A shaker's tray stands on four rubber mounts, and this part joins each mount to the tray through a hole in the housing's deck. Taking the mount's top face as zero, an M8 stud stands up 23 mm, the deck hole is at least 46 mm wide and spans 25 to 30 mm, and the underside of the tray's 3 mm aluminium floor lies at 40 mm; nothing may stand proud inside the tray. The whole part moves round a 3.6 mm circle at up to 2,500 rpm, while the rubber drags on it with 76 N, acting 10 mm below zero, and tray and ware add about 13 N of weight. Spills and ethanol reach it, and 8,000 a year are wanted.

The rubber's drag works on a lever of 50 mm below the tray, so the joint there sees 76 × 50 = 3.8 N m, turning once a revolution. A wide end face resists that best. With a bar of 25 mm, whose face is 24 mm across inside its chamfer, the joint stays shut right to its edge once the screw pulls with 4 × 3,800 / 12 = 1,270 N, which an M5 gives.

The bar also leaves (46 − 25) / 2 − 1.8 = 8.7 mm to the deck hole all round the circle.

I turn it from aluminium 6061-T6, to keep the moving mass low, and anodise it against spills. The lower end is tapped M8, 25 mm deep, for the whole stud. The upper end is tapped M5, 12 mm deep, for a flush screw through the tray. The two drillings meet, and the wider one takes the last 2 mm of the M5 thread. The 10 mm left are enough for an M5 x 12 screw, which reaches 9 mm in, and stud and screw end 8 mm apart. Chamfered mouths lead both in.

The part in OpenSCAD (millimetres):

```openscad
// Support.

$fn = 96;

MOUNT_H = 20;
MOUNT_THREAD = 8;
MOUNT_Z = 72;
TRAY_Z = 132;
COLUMN_D = 25;
SUPPORT_L = TRAY_Z - MOUNT_Z - MOUNT_H;
SUPPORT_TAPS = [[MOUNT_THREAD, 25], [5, 12]];  // thread and its depth, lower end first
TAP_DRILL = [[4, 3.3], [5, 4.2], [8, 6.8], [12, 10.2]];
EDGE = 0.5;  // chamfer of turned pieces and plates
TAP_RUN_OUT = 5;  // drilled depth under a blind thread
d = COLUMN_D;
length = SUPPORT_L;
taps = SUPPORT_TAPS;
eps = 0.01;

// Round bar with both ends chamfered, standing on z = 0
module bar() {
    rotate_extrude()
        polygon([
            [0, 0],
            [d / 2 - EDGE, 0],
            [d / 2, EDGE],
            [d / 2, length - EDGE],
            [d / 2 - EDGE, length],
            [0, length]
        ]);
}

// Countersunk thread with its tap drill, going up from z = 0
module tapped_hole(screw, deep) {
    r = screw / 2;
    drill = lookup(screw, TAP_DRILL) / 2;
    rotate_extrude()
        polygon([
            [0, -eps],
            [r + EDGE + eps, -eps],
            [r, EDGE],
            [r, deep],
            [drill, deep],
            [drill, deep + TAP_RUN_OUT],
            [0, deep + TAP_RUN_OUT]
        ]);
}

difference() {
    bar();
    tapped_hole(taps[0][0], taps[0][1]);
    translate([0, 0, length])
        rotate([180, 0, 0])
            tapped_hole(taps[1][0], taps[1][1]);
}
```
